A plastic cap covers the encoder at the back of a robot motor, and the joint under its rim has to keep out dust and water jets (IP65). Design the seal. Positions are from the motor's axis; angles run from horizontal.

- Cap rim: regular octagon, 173.2 mm over the flats with a flat horizontal on top, wall 2.5 mm.
- Screws: four M4 at radius 85, at 22.5° and every 90°. Round each, the cap has a boss 14 mm across, level with the rim, and on it a collar 7.5 mm across that stands 1.3 mm out and stops on the metal.
- The metal face below is flat from the rim to radius 65, apart from four screw recesses 11 mm across at radius 86, at 67.5° and every 90°.
- The cap may be opened for service and closed again.
- Oil mist, up to about 100 °C.
- 20,000 a year.

The collars stop the cap 1.3 mm above the metal, so the seal needs to be thicker than that and soft enough for a plastic rim. I take closed-cell nitrile sponge, 2 mm thick. It is squeezed by 35 %, and the collars keep the screws from crushing it further.

The outline follows the cap's octagon. The band is 6 mm wide along the flats for a 2.5 mm wall, which makes it stiff enough to handle. Beside each recess only about 1.5 mm of metal backs the foam under the rim, so that is the place to test.

At the corners the window is cut off 78 mm from the axis. That leaves 3.1 mm of foam inside each screw hole, so water that follows a screw down is still outside the seal. The holes are 7.8 mm and locate the gasket on the collars. A flat shape like this is cut from sheet with a steel-rule die.

CAD program (CadQuery, mm):

```python
"""Cap gasket."""

import math
import cadquery as cq

FRAME = 174  # over the flats of the motor's body
HALF = FRAME / 2
EDGE_R = 3
GASKET_T = 2
GASKET_W = 6
CAP_HALF = HALF - 0.4
CAP_SCREW_R = 85
CAP_SCREW_ANGLE = 22.5
CAP_BOSS_D = 14
CAP_COLLAR_D = 7.5
GASKET_HOLE = CAP_COLLAR_D + 0.3


def polar(r, angle):
    return r * math.cos(math.radians(angle)), r * math.sin(math.radians(angle))


def turned(point, angle):
    (c, s), (x, y) = polar(1, angle), point
    return x * c - y * s, x * s + y * c


def corner_points(count, r, first):
    return [polar(r, first + k * 360 / count) for k in range(count)]


def octagon(half, height, radius=EDGE_R):
    corners = corner_points(8, half / math.cos(math.pi / 8), 22.5)
    return cq.Workplane("XY").polyline(corners).close().extrude(height).edges("|Z").fillet(radius)


CAP_SCREWS = corner_points(4, CAP_SCREW_R, CAP_SCREW_ANGLE)


def gasket_window():
    """Corners (x, y, radius) of the cap gasket's window: cut off inside each screw."""
    half, inside = CAP_HALF - GASKET_W, CAP_SCREW_R - CAP_BOSS_D / 2
    across = (half - inside * math.cos(math.pi / 8)) / math.sin(math.pi / 8)
    return [(*turned((inside, side * across), CAP_SCREW_ANGLE + 45 * k), EDGE_R) for k in range(8) for side in (-1, 1)]


window = (
    cq.Workplane("XY")
    .polyline([p[:2] for p in gasket_window()])
    .close()
    .extrude(GASKET_T)
    .edges("|Z")
    .fillet(EDGE_R)
)
gasket = (
    octagon(CAP_HALF, GASKET_T)
    .cut(window)
    .faces(">Z")
    .workplane(origin=(0, 0, 0))
    .pushPoints(CAP_SCREWS)
    .hole(GASKET_HOLE)
)

result = gasket
```
